When a gripper is changed on a robot, its adapter plate has to find the middle of the tool flange by itself. Flange and adapter each have a recess of 100 mm diameter, 8 mm deep from the face where they meet, and this part locates one in the other; six M12 screws and a dowel take all loads. An 80 mm opening goes through the adapter on the same axis and has to stay free, because the gear's oil drain is reached through it. 600 a year, exposed to salt dust at changeovers.

A loose ring that sits half in each recess does the locating, and lets both plates keep simple bored pockets with no raised rim to be damaged in storage.

The outside is 99.96 mm, so it enters either 100 mm recess by hand with 0.04 mm play. The two recesses make 16 mm together. The ring is 15.5 mm long, so the faces always meet before it is pinched. Chamfers of 0.8 mm on both outer edges help it in, and it can go in either way round.

An 84 mm bore keeps the 80 mm opening free and leaves an 8 mm wall, which stays round when the ring is dropped. The screws carry the load, so plain S355 is enough. It is turned from hollow bar, parted off and blackened. That is thin protection against salt, so it should be oiled at each change.

CAD program (CadQuery, mm):

```python
"""Centring ring."""

import cadquery as cq

LEAD_IN = 0.8
SLIP = 0.04
FLANGE_PILOT = 100
PILOT_DEPTH = 8

d, length = FLANGE_PILOT - SLIP, 2 * PILOT_DEPTH - 0.5
pilot = (
    cq.Workplane("XY")
    .circle(d / 2)
    .extrude(length)
    .edges("%CIRCLE")
    .chamfer(LEAD_IN)
    .faces(">Z")
    .workplane()
    .hole(84)
)

result = pilot
```
